An operator drops an 80 mm stator core into a cup whose 80.1 mm bore locates it, and a part on the cup must guide it in, set its angle and carry the pins that park the coil leads; 200 a year. The cup is 100 mm across with a spigot 83.8 mm wide and 1.1 mm high and four M3 threads on a 92 mm circle from 45°; the core ends 8.8 mm above the cup. With angles from the latches, whose 10 mm arms pass at 0° and 180° from 55 mm radius outward, a 4 mm key pin points inward at −15° to 38.5 mm radius, and 3 mm lead pins reach 30 mm above the cup at 57 mm radius (25, 58, 90, 122, 155°) and 47 mm (72, 108°), repeated half a turn on. A lead pulls with 30 N, and a cutter stands 90 mm from the axis.

The ring turns with every tooth step, so it is light 6061, turned from tube, then notched, drilled and anodised.

The throat is 80.3 mm, wider than the cup's 80.1 mm, so the ring guides and the cup alone locates. A 30° lead-in, 2.5 mm deep, opens to 83.2 mm. The key's upper side lies 2 mm below the top, so the core meets it while still in the lead-in and can be turned to find it.

At 8 mm thick the ring ends 0.8 mm below the core, and the latches press on the core. A lead pin stands 22 mm out, and 30 N at its tip presses the hole's edge with about 30 / 24 + 6 x 780 / 192 = 26 N/mm².

The outside is 126 mm, which leaves 4.5 mm beyond the outer pins. Two notches, 14 mm wide, give the latches 2 mm a side. An 84 mm recess centres the ring on the spigot.

The model, in CadQuery:

```python
"""Nest ring, drawn in its place on the cup: z = 0 is the cup's underside, and the ring seats on the cup's top at z = 96."""

import math
import cadquery as cq

BOTH = (-1, 1)
CUP_H = 96
RING_D = 126
RING_T = 8
CORE_D = 80
CLEAR = {3: 3.4, 4: 4.5, 5: 5.5, 6: 6.6, 8: 9, 10: 11, 12: 13.5}
FIT = 0.02


def polar(r, angles):
    return [(r * math.cos(math.radians(a)), r * math.sin(math.radians(a))) for a in angles]


NEST_TOP = CUP_H + RING_T
NEST_R, NEST_LEAD, NEST_LEAD_ANGLE, NEST_SPIGOT_R, NEST_SPIGOT_H, NEST_PLAY = CORE_D / 2 + 0.05, 2.5, 30, 42, 1.2, 0.1  # the ring leads the core in and the cup locates it
LEAD_PINS = [p for turn in (0, 180) for r, angles in ((57, (25, 58, 90, 122, 155)), (47, (72, 108))) for p in polar(r, [a + turn for a in angles])]
KEY_ANGLE = -15
KEY_TIP = 38.5
KEY_Z = NEST_TOP - RING_T / 2


def make_nest_ring():
    throat = NEST_R + NEST_PLAY
    mouth, recess = throat + NEST_LEAD * math.tan(math.radians(NEST_LEAD_ANGLE)), CUP_H + NEST_SPIGOT_H
    body = (
        cq.Workplane("XZ")
        .moveTo(NEST_SPIGOT_R, CUP_H)
        .lineTo(RING_D / 2, CUP_H)
        .lineTo(RING_D / 2, NEST_TOP - 1)
        .tangentArcPoint((RING_D / 2 - 1, NEST_TOP), relative=False)
        .lineTo(mouth, NEST_TOP)
        .lineTo(throat, NEST_TOP - NEST_LEAD)
        .lineTo(throat, recess)
        .lineTo(NEST_SPIGOT_R, recess)
        .close()
        .revolve(360, (0, 0), (0, 1))
    )
    key = (
        cq.Workplane("YZ", origin=(KEY_TIP, 0, KEY_Z))
        .circle((4 - FIT) / 2)
        .extrude(RING_D / 2)
        .rotate((0, 0, 0), (0, 0, 1), KEY_ANGLE)
    )
    # ways for the latches
    latches = (
        cq.Workplane("XY", origin=(0, 0, CUP_H - 1))
        .pushPoints([(s * 66, 0) for s in BOTH])
        .rect(30, 14)
        .extrude(RING_T + 2)
        .edges("|Z")
        .fillet(3)
    )
    pins = (
        cq.Workplane("XY", origin=(0, 0, CUP_H))
        .pushPoints(LEAD_PINS)
        .circle((3 - FIT) / 2)
        .extrude(RING_T)
    )
    return (
        body.cut(key)
        .cut(latches)
        .cut(pins)
        .copyWorkplane(cq.Workplane("XY", origin=(0, 0, NEST_TOP)))
        .polarArray(92 / 2, 45, 360, 4)
        .cskHole(CLEAR[3], 2 * 3.36, 90)
    )


result = make_nest_ring()
```
